- Covers a line sensor on its circuit board, holds the optics above it and keeps stray light out.
- Datum: the board's top, at the middle of the 30 mm light line; x along the line, z up.
- Rod lens array: 34 x 4 x 8 mm, upright, underside at z = 9.
- Red filter: 38 x 10 x 1 mm, between lens and sensor.
- M2.5 screws pass down through the board at x = -9 and 17, y = ±9.6.
- A steel band, 14 mm wide, is fixed on top by an M2 screw at x = 20.7 and pulls towards +x with 0.2 N. It must run below the machine's cover without touching it.
- The cover's underside is at z = 14.6. Its slot, 10 mm wide, lets the lens through.
- Neighbours: a column at x = -24; at the end of travel a holder at x = 25 and, in it, the band's coil, which reaches x = 23.8; a motor that passes at y = 15, and the cover's brackets, which pass at y = ±15.
- Make 200 a year.

Lens and sensor must keep their distance, so one block sets it: the hood stands on the board and holds the lens 9 mm above it. It is milled from 6061-T6 and anodised black, which cuts reflections inside.

From below, a room of 43 x 14 x 7 mm takes the sensor, with the filter glued to its ceiling. From above, a seat 4.2 mm wide and 4.8 deep holds the lens upright for gluing. Between the two is a 2 mm web with a slit of 32 x 2.5 mm. The slit passes the whole 30 mm line, and its edges carry the 4 mm wide lens.

The top is at 13.8, so the band runs 0.8 mm under the cover. Screw heads 2.5 mm high wouldn't fit into that gap, and they are sunk 3.4 mm.

At 46 x 26 mm the hood clears the column by 1 mm, the band's coil by 0.8, and the holder, motor and brackets by 2. The side walls are 6 mm thick, to take the screws.

CAD program (OpenSCAD, mm):

```openscad
// Sensor hood.

$fn = 96;
eps = 0.01;

SIDES = [-1, 1];
PITCH = [[2, 0.4], [2.5, 0.45], [3, 0.5], [4, 0.7], [5, 0.8], [8, 1]];  // M8 is fine
CLEAR = [[2, 2.2], [2.5, 2.7], [3, 3.4], [4, 4.5]];
COUNTERBORE = [[2.5, 5], [3, 6]];
POCKET_R = 2;
FINE_R = 1.6;
DECK_MID = 96;
DECK_T = 6;
DECK_TOP = DECK_MID + DECK_T / 2;
RAIL_12_TOP = 13;
LIGHT_X = 5;
GLASS_END = 3;  // a seat is so much longer and wider than its glass
GLASS_SIDE = 0.2;
HEAD_CARRIAGE_X = -4;
SADDLE_Z = DECK_TOP + RAIL_12_TOP;
SADDLE_T = 6;
SADDLE_TOP = SADDLE_Z + SADDLE_T;
BOARD_T = 1.6;
SPACER_L = 3;
SENSOR_BOARD_Z = SADDLE_TOP + SPACER_L;
HOOD_L = 46;
HOOD_W = 26;
HOOD_Z = SENSOR_BOARD_Z + BOARD_T;
HOOD_TOP = 136.4;
HOOD_ROOM = [43, 14, 7];
HOOD_SINK = 3.4;
HOOD_SCREWS = [for (x = [HEAD_CARRIAGE_X, 22], s = SIDES) [x, s * 9.6]];
ROD_LENS = [34, 4, 8];
ROD_LENS_Z = 131.6;
HOOD_SLIT = [32, 2.5];
BAND_SCREW_X = 25.7;

// The hole tools go down from z = 0.
module bore(d, depth) {
    translate([0, 0, -depth])
        cylinder(d = d, h = depth + eps);
}

module drilled(d, depth) {
    rotate_extrude()
        polygon([[0, -depth - 0.3 * d], [d / 2, -depth], [d / 2, eps], [0, eps]]);
}

module tapped(d, depth) {
    pitch = lookup(d, PITCH);
    bore(d, depth);
    drilled(d - pitch, depth + 3 * pitch);
}

module counterbored(d, sink, through) {
    bore(lookup(d, CLEAR), through + eps);
    bore(lookup(d, COUNTERBORE), sink);
}

module rounded_rectangle(l, w, r) {
    offset(r = r)
        square([l - 2 * r, w - 2 * r], center = true);
}

module slot(l, w) {
    hull()
        for (s = SIDES)
            translate([s * (l - w) / 2, 0])
                circle(d = w);
}

module glass_seat(size) {
    rounded_rectangle(size[0] + GLASS_END, size[1] + GLASS_SIDE, FINE_R);
}

tall = HOOD_TOP - HOOD_Z;

difference() {
    translate([-HOOD_L / 2, -HOOD_W / 2, 0])
        cube([HOOD_L, HOOD_W, tall]);

    // room for the line sensor and its filter
    translate([0, 0, -eps])
        linear_extrude(HOOD_ROOM[2] + eps)
            rounded_rectangle(HOOD_ROOM[0], HOOD_ROOM[1], POCKET_R);

    // seat of the rod lens array
    translate([0, 0, ROD_LENS_Z - HOOD_Z])
        linear_extrude(HOOD_TOP - ROD_LENS_Z + eps)
            glass_seat(ROD_LENS);

    translate([0, 0, -eps])
        linear_extrude(tall + 2 * eps)
            slot(HOOD_SLIT[0], HOOD_SLIT[1]);

    for (p = HOOD_SCREWS)
        translate([p[0] - LIGHT_X, p[1], tall])
            counterbored(2.5, HOOD_SINK, tall);

    translate([BAND_SCREW_X - LIGHT_X, 0, tall])
        tapped(2, 4.6);
}
```
